Water for a hand sprayer's pump comes up from the bottle's front edge through this piece. Measure from its upper end, which stops in a vertical socket in the sprayer's head.

- Both end sockets (head and strainer) are 3.8 mm in bore and 6 mm deep, with a ring of 3.7 mm that should bite. They are made for a 4 mm outside diameter.
- The lower end sits 42 mm forward of the upper end and 133 mm below it.
- Between 12 and 25 mm down it passes the bottle's neck, 21.5 mm in bore, whose axis lies 6.5 mm forward of the socket's.
- At each refill it is drawn out through the neck, 21.5 mm in bore, with a 6.6 mm strainer on its end.
- Flow: about 1 ml in half a second, by suction.
- Water with plant feed, 5 to 40 °C.
- Yearly need: 300,000.

The ends lie 42 mm apart sideways, and the top must enter its socket upright, so a straight tube cannot join them. One bend can. The tube runs straight down for 17 mm, turns 24° on a 100 mm radius and goes on straight for 82 mm. The large radius keeps the thin wall from kinking. The bend begins inside the neck, but has moved the tube only 0.3 mm sideways at 25 mm down.

LDPE is flexible enough to follow the head out through the neck, and soft enough for the sockets' rings to bite. The tube is extruded, cut square to about 142 mm and curved while warm, so it needs no mould.

The wall is 0.7 mm, which leaves a 2.6 mm bore of 5.3 mm². At 2 ml/s the water moves at about 0.4 m/s. The bore holds 0.75 ml, so filling the tube costs the user little extra pumping.

The model, in OpenSCAD:

```openscad
// Dip tube.

$fn = 96;

BOTTLE_WALL = 1.8;
HEAD_Z = 134.5;
RISER_X = 6.5;
TUBE_D = 4;
TUBE_WALL = 0.7;
TUBE_GRIP = 6;
SOCKET_TOP = 7.2;
// the tube curves forward into the floor's gutter
TUBE_BEND = 24;
TUBE_BEND_R = 100;
INTAKE_X = -37.5;
INTAKE_GAP = 2.5;
STRAINER_H = 10.5;
SIN_BEND = sin(TUBE_BEND);
COS_BEND = cos(TUBE_BEND);
TUBE_SLANT = (RISER_X - INTAKE_X) / SIN_BEND;
TUBE_TANGENT = TUBE_BEND_R * tan(TUBE_BEND / 2);
TUBE_DROP = HEAD_Z + SOCKET_TOP - (BOTTLE_WALL + INTAKE_GAP + TUBE_SLANT * COS_BEND) - TUBE_TANGENT;
TUBE_RUN = TUBE_SLANT - TUBE_TANGENT - (STRAINER_H - TUBE_GRIP);

BEND_STEPS = 48;
eps = 0.01;

// stations down the centre line, each [x, z, slant]; both ends run on by extra
function path(extra = 0) = [
    [0, extra, 0],
    for (i = [0 : BEND_STEPS])
        let (a = TUBE_BEND * i / BEND_STEPS)
        [-TUBE_BEND_R * (1 - cos(a)), -TUBE_DROP - TUBE_BEND_R * sin(a), a],
    [
        -TUBE_BEND_R * (1 - COS_BEND) - (TUBE_RUN + extra) * SIN_BEND,
        -TUBE_DROP - TUBE_BEND_R * SIN_BEND - (TUBE_RUN + extra) * COS_BEND,
        TUBE_BEND
    ]
];

// solid round bar of diameter d along the path
module bent_rod(d, extra = 0) {
    stations = path(extra);
    n = $fn;
    last = len(stations) - 1;

    points = [
        for (s = stations, j = [0 : n - 1])
            let (u = d / 2 * cos(360 * j / n), v = d / 2 * sin(360 * j / n))
            [s[0] + u * cos(s[2]), v, s[1] - u * sin(s[2])]
    ];
    faces = [
        [for (j = [0 : n - 1]) n - 1 - j],
        for (k = [0 : last - 1], j = [0 : n - 1])
            let (next = (j + 1) % n)
            [k * n + j, k * n + next, (k + 1) * n + next, (k + 1) * n + j],
        [for (j = [0 : n - 1]) last * n + j]
    ];
    polyhedron(points = points, faces = faces, convexity = 4);
}

module tube() {
    difference() {
        bent_rod(TUBE_D);
        bent_rod(TUBE_D - 2 * TUBE_WALL, eps);
    }
}

tube();
```
